- Closes the outer end of a solenoid tube full of oil, and guides a pin for shifting the valve by hand.
- Datum: the shoulder inside the tube where the plug seats; distances run outward.
- Tube bore 18 from the shoulder on. The tube's end is rolled inward over the plug at 14.5, down to a bore of 15, and bears on its outer corner.
- An O-ring 15 x 1.5 seals plug to tube.
- Hand pin: shank 5.95, with an O-ring 3.5 x 1.5 between 9 and 11.1. Its head, 9 across and 2 thick, is on the oil side and must not stand out past 0. It goes in from the oil side and travels 5.5 inward.
- Oil at 160 bar, so 4.1 kN on the plug and 450 N on the pin.
- Two per valve, 6,000 a year.

The plug is held between the shoulder and the rolled end, so its length is 14.5 mm. A 0.6 mm chamfer on the outer corner gives the rolled metal a seat. It is a round part with fine seal surfaces, turned from free-cutting steel 11SMnPb30 and zinc plated.

The outside is 17.95 mm, an easy slide into the bore. A groove 2.1 mm wide, with a 15.6 mm floor, leaves 1.2 mm for the 1.5 mm cord, a squeeze of 20%.

The hand pin runs in a 6 mm bore. A counterbore 10 mm across and 2 mm deep takes its head flush. The head cannot pass the bore, so oil pressure cannot drive the pin out. The pin's O-ring enters from this side too, so the mouth of the bore has a 30 degree lead-in that keeps the ring from being cut.

The part in CadQuery (millimetres):

```python
"""End plug."""

import math
import cadquery as cq

LEAD_IN, LEAD_ANGLE = 0.5, 30  # a side, where the hand pin's O-ring enters its bore
PLUG_D = 18
PLUG_L = 14.5
PLUG_EDGE = 0.6
OVERRIDE_D = 6
OVERRIDE_HEAD = (9, 2)
SLIP = 0.05
SEAL_W = 2.1
SEAL_DEPTH = 1.2
PLUG_SEAL_AT = 4


def tan(angle):
    return math.tan(math.radians(angle))


def lead_in(d, z, width=LEAD_IN):
    """Widens the mouth of a bore that opens downward at z."""
    top = z + width / tan(LEAD_ANGLE)
    return (
        cq.Workplane("XZ")
        .polyline([(0, z), (d / 2 + width, z), (d / 2, top), (0, top)])
        .close()
        .revolve(360, (0, 0, 0), (0, 1, 0))
    )


def groove(d0, d1, z0, z1):
    return cq.Workplane("XY", origin=(0, 0, z0)).circle(d1 / 2).circle(d0 / 2).extrude(z1 - z0)


plug = (
    cq.Workplane("XY")
    .circle((PLUG_D - SLIP) / 2)
    .extrude(PLUG_L)
    .faces(">Z")
    .edges()
    .chamfer(PLUG_EDGE)
    .cut(groove(PLUG_D - 2 * SEAL_DEPTH, PLUG_D, PLUG_SEAL_AT, PLUG_SEAL_AT + SEAL_W))
    .faces("<Z")
    .workplane(origin=(0, 0, 0))
    .cboreHole(OVERRIDE_D, OVERRIDE_HEAD[0] + 1, OVERRIDE_HEAD[1])
    .cut(lead_in(OVERRIDE_D, OVERRIDE_HEAD[1]))
)

result = plug
```
